A pocket watch's mainspring, 1.2 × 0.16 × 325 with a barb at its outer end, needs a toothed housing that turns on a Ø1.98 arbor and drives the train. Heights start at the plate's floor. The driven pinion, 12 leaves of module 0.175, stands 7.875 from the arbor's axis, with leaves from 0.03 to 1.1; the housing turns once in 6.5 hours. Room is Ø14.3 up to 1.35, then Ø13.4 up to 2.4. A pressed-in lid, Ø12.62 × 0.25, closes the top. The spring gives 13 N mm, but an owner who forces the fully wound watch puts 67 N mm through the teeth. The shop can't hob below module 0.3. Make 5,000 a year.

Turning once in 6.5 hours against a pinion that turns hourly takes 6.5 × 12 = 78 teeth. As the shop can't cut them, the drum is turned from drawn brass gear rod, which also makes teeth and drum one solid piece. The Ø13 drum lies inside the tooth roots at Ø13.3, so the lathe clears the teeth away above the toothed band.

Forced winding loads a tooth with 67/6.83 = 9.8 N. The teeth are 0.8 wide and fill half the pitch. At the pitch line that gives about 180 MPa at the root; it rises as contact moves to the tip, so this wants a test.

The bore is Ø12.3 and 1.3 high, 0.1 more than the spring. The wall is 0.35, and the floor 0.5 as a bearing for the arbor. A Ø0.8 hole slants through the wall, so that the spring's pull draws its barb in. The lid's seat is Ø12.6, for a press fit of 0.02.

The model, in FreeCAD:

```python
"""Barrel drum. z = 0 lies 1.05 above the plate's floor, so the drum's underside, at -0.85, is 0.2 above it."""

from math import cos, radians, sin, sqrt

import FreeCAD as App
import Part
from FreeCAD import Vector


def at(r, angle):
    return Vector(r * cos(radians(angle)), r * sin(radians(angle)), 0)


BARREL_PAIR = (0.175, 78, 12)
STOUT = (0.5, 1.25, 1)
BARREL_TEETH_T = 0.8
BARREL_Z = -0.85
DRUM_D, DRUM_BORE, LID_D, LID_Z, LID_T, SPRING_Z = 13, 12.3, 12.6, 0.95, 0.25, -0.35
ARBOR_D = 2
BARB_D = 0.8
BARB_Z = 0.4
BARB_SLANT = 55


def rod(d, z0, z1):
    """A round about the axis, between two heights."""
    return Part.makeCylinder(d / 2, z1 - z0, Vector(0, 0, z0))


def line(start, end):
    return Part.LineSegment(start, end).toShape()


def arc(start, end, radius):
    """The short arc between two points, bulging to the right of the way."""
    chord = end - start
    sagitta = radius - sqrt(radius**2 - (chord.Length / 2) ** 2)
    outward = Vector(chord.y, -chord.x, 0).normalize()
    middle = (start + end) * 0.5 + outward * sagitta
    return Part.Arc(start, middle, end).toShape()


def leaves(module, count, form, z0, z1):
    """Watch teeth: radial flanks, ogival tips; the first points along x."""
    r, half = module * count / 2, form[0] * 180 / count
    tip, root = r + form[1] * module, r - form[2] * module
    # the ogive leaves its flank tangentially
    along = tip * cos(radians(0.7 * half)) - r
    across = tip * sin(radians(0.7 * half))
    ogive = (along**2 + across**2) / (2 * across)

    outline = []
    for k in range(count):
        a = 360 * k / count
        following = 360 * ((k + 1) % count) / count
        outline += [
            line(at(root, a - half), at(r, a - half)),
            arc(at(r, a - half), at(tip, a - half * 0.3), ogive),
            line(at(tip, a - half * 0.3), at(tip, a + half * 0.3)),
            arc(at(tip, a + half * 0.3), at(r, a + half), ogive),
            line(at(r, a + half), at(root, a + half)),
            line(at(root, a + half), at(root, following - half)),
        ]
    face = Part.Face(Part.Wire(outline))
    return face.translated(Vector(0, 0, z0)).extrude(Vector(0, 0, z1 - z0))


DRUM_TOP, TEETH_TOP = LID_Z + LID_T, BARREL_Z + BARREL_TEETH_T

# slanted, so that the spring's pull draws its barb in
barb = at(1, -BARB_SLANT)
barb_hole = Part.makeCylinder(BARB_D / 2, 2.5, Vector(DRUM_BORE / 2, 0, BARB_Z) - barb, barb)

result = (
    rod(DRUM_D, BARREL_Z, DRUM_TOP)
    .fuse(leaves(*BARREL_PAIR[:2], STOUT, BARREL_Z, TEETH_TOP))
    .cut(rod(DRUM_BORE, SPRING_Z, LID_Z))
    .cut(rod(LID_D, LID_Z, DRUM_TOP))
    .cut(rod(ARBOR_D, BARREL_Z, DRUM_TOP))
    .cut(barb_hole)
    .removeSplitter()
)
Part.show(result)
```
